This upright plate holds an ultrasonic sensor at the front of a robot car's turning head. Taking the middle of its lower edge as datum, the sensor's two metal cans are 16 in diameter, at x = ±13 and 20 up; they are 12 long and stand on a 45 x 20 board behind the plate, whose pin tails project 0.7 toward it. The head's floor reaches into the foot with five fingers, 5 wide and 3 thick, at a pitch of 9. Two side walls with outer faces at x = ±26 each bring three fingers, 5 high and 3 thick, at heights of 9.5, 18.5 and 27.5. If the head is held by one edge, the servo pushes there with 6.5 N. Pupils fit the sensor by hand, and 2,000 plates are needed a year.

The sensor should press in and stay straight without screws. Each can has a hole of 16.3 with three small nibs that leave 15.7 between them, so the nibs crush by 0.15 each. A plain tight hole would depend on the laser's cut being exact all the way round.

The plate is 3 plywood, laser-cut, 52 x 34, with its top corners rounded to 3. Between the holes 9.7 of wood remains, wide enough for a pad of foam tape that the board stops on, thicker than the 0.7 pin tails.

Slots 5.2 wide and 3 deep along the foot and up both sides take the fingers, with 0.2 of play for glue. Eleven glued fingers share the 6.5 N at an edge. The narrowest wood is the 1.85 between each can's hole and the middle side slot, which the glued finger backs up.

The model, in FreeCAD:

```python
"""Head face, drawn lying flat: y runs up the plate from its lower edge, and z from its back to its front."""

import FreeCAD as App
import Part
from FreeCAD import Vector

PLY = 3
FACE_W = 52
FACE_H = 34
FACE_R = 3
FINGER, FINGER_PITCH, FINGER_PLAY, FOOT_FINGERS, SIDE_FINGERS, FIRST_FINGER = 5, 9, 0.2, 5, 3, 9.5
EYE_D = 16
EYE_PITCH = 26
EYE_Z = 20
EYE_PLAY, EYE_GRIP, NIB_D, NIBS = 0.3, 0.3, 0.9, 3


def side_fingers():
    return [FIRST_FINGER + n * FINGER_PITCH for n in range(SIDE_FINGERS)]


def notch(x, y, width, height):
    """A cutter through the plate, centred on x and y."""
    return Part.makeBox(width, height, PLY, Vector(x - width / 2, y - height / 2, 0))


def eye():
    """The cutter for one eye, with its first nib at the top."""
    can = Part.makeCylinder((EYE_D + EYE_PLAY) / 2, PLY)
    nib = Part.makeCylinder(NIB_D / 2, PLY, Vector((EYE_D - EYE_GRIP + NIB_D) / 2, 0, 0))
    nibs = [nib.rotated(Vector(0, 0, 0), Vector(0, 0, 1), n * 360 / NIBS) for n in range(NIBS)]
    return can.cut(nibs).rotated(Vector(0, 0, 0), Vector(0, 0, 1), 90)


plate = Part.makeBox(FACE_W, FACE_H, PLY, Vector(-FACE_W / 2, 0, 0))
top_corners = [
    e for e in plate.Edges
    if abs(e.CenterOfMass.y - FACE_H) < 1e-6 and abs(e.CenterOfMass.z - PLY / 2) < 1e-6
]
plate = plate.makeFillet(FACE_R, top_corners)

cuts = [
    notch((n - (FOOT_FINGERS - 1) / 2) * FINGER_PITCH, 0, FINGER + FINGER_PLAY, 2 * PLY)
    for n in range(FOOT_FINGERS)
]
cuts += [
    notch(side * FACE_W / 2, z, 2 * PLY, FINGER + FINGER_PLAY)
    for side in (-1, 1) for z in side_fingers()
]
# HC-SR04 cans, gripped by nibs that crush
cuts += [eye().translated(Vector(side * EYE_PITCH / 2, EYE_Z, 0)) for side in (-1, 1)]

face = plate.cut(cuts).removeSplitter()

result = face
Part.show(result)
```
